Under the front and rear walls of a cold frame runs a rail that edges the glazing and sits in a foot at each end. Please design it; we need 120,000 a year.

The glazing is twin-wall polycarbonate, 3.8 mm thick and 975 mm wide, with upright open flutes. The rail must hold on to it before the frame is built, because the wall is shipped as a panel. It fits between two uprights whose facing ends are 951 mm apart.

Take the rail's underside and mid-length as datum. Each foot guides the rail in a gap 6.15 mm wide. On the inner side, 455.5 mm from the middle, the foot has a snap hook 22 mm wide. Its catching face is 10 mm up and comes within 0.3 mm of the gap's guided inner face.

The load is the panel's weight, about 0.5 kg, and handling. Condensate from the flutes must get out. The rail stands just above damp soil.

A constant section nearly a metre long suits extrusion, in 6063 aluminium, anodised against the damp. It is sawn to 950 mm, which leaves 0.5 mm at each upright.

The section is a channel 6 mm wide and 13 mm deep, with 0.85 mm walls. Its legs lean inward to barbs 3.3 mm apart. The 3.8 mm sheet spreads them, and they dent its skins along the whole edge, so the panel holds together without glue or screws. The mouth flares to 4.8 mm to let the sheet in, and the slot's floor stops it.

A rib on the inner leg stands out 1.5 mm, with its top 9.5 mm up. The foot's hook snaps over it with 0.5 mm to spare.

Three 2.5 mm holes through the web, 300 mm apart, drain the flutes.

The part in CadQuery (millimetres):

```python
"""Long bottom rail. It lies along z, with its mid-length at z = 0 and its underside at y = 0; +y is up, and +x is the inner side."""

import cadquery as cq

WIDTH = 1000
INSET = 5                                   # from the outer corner to the middle of a wall
WALL_X = WIDTH / 2 - INSET
SHEET = 3.8
RAIL_W = 6
RAIL_H = 13
UPRIGHT_H = 15
T = 0.85                                    # wall
PINCH, ENTRY = 3.3, 4.8                     # between the free barbs, and at the flared mouth
LEAN, LAND, BARB, FLARE = 4, 3.2, 0.25, 1.3         # from a leg's tip: it leans in, lies on the sheet, bites it, and flares at 30 degrees
EDGE_R = 0.8
ROOT_R = 0.3
LATCH_TOP, LATCH_H, LATCH_OUT = 9.5, 1, 1.5         # rib that the feet's hooks hold
DRAIN_D, DRAIN_PITCH = 2.5, 300
END_GAP = 0.5                               # between a rail's end and the upright
BEAD_REACH = 4.5                            # from the upright's web to the middle of its bead
LONG_LEN = 2 * (WALL_X - BEAD_REACH - UPRIGHT_H - END_GAP)


def lip(depth):
    """The inner face of a leg's end. It is drawn free, with the barb in the sheet that spreads it."""
    barb = depth - FLARE - BARB
    return [(ENTRY / 2, depth), (PINCH / 2, depth - FLARE), (PINCH / 2, barb), (SHEET / 2, barb), (SHEET / 2, depth - LAND)]


def leg(depth=RAIL_H):
    out, waist = RAIL_W / 2, SHEET / 2 + T
    return [(out, 0), (out, depth - LEAN), (waist, depth - LAND), (waist, depth - FLARE), (out, depth - FLARE / 2), (out, depth),
            *lip(depth), (out - T, depth - LEAN), (out - T, T)]


def opposite(points):
    return [(-x, y) for x, y in reversed(points)]


def channel(half, length):
    """Glazing channel for 3.8 to 4 mm twin-wall sheet, as extruded."""
    return (
        cq.Workplane("XY", origin=(0, 0, -length / 2))
        .polyline([*half, *opposite(half)])
        .close()
        .extrude(length)
        .faces(">Y").edges("|Z").fillet(ROOT_R)
        .faces(">Y[1]").edges("|Z").fillet(ROOT_R)
        .faces("<Y").edges("|Z").fillet(EDGE_R)
    )


def ledge(start, reach, length):
    """A square rib on the outside of a leg."""
    return (
        cq.Workplane("XY", origin=(0, 0, -length / 2))
        .center((RAIL_W + reach - T / 2) / 2, start + LATCH_H / 2)
        .rect(reach + T / 2, LATCH_H)
        .extrude(length)
        .faces(">X").edges("|Z").fillet(ROOT_R)
    )


length = LONG_LEN

rail = channel(leg(), length)
latch = ledge(LATCH_TOP - LATCH_H, LATCH_OUT, length)

drains = (
    cq.Workplane("XZ")
    .rarray(DRAIN_PITCH, DRAIN_PITCH, 1, 3)
    .circle(DRAIN_D / 2)
    .extrude(-2 * T)
)

result = rail.union(latch).cut(drains)
```
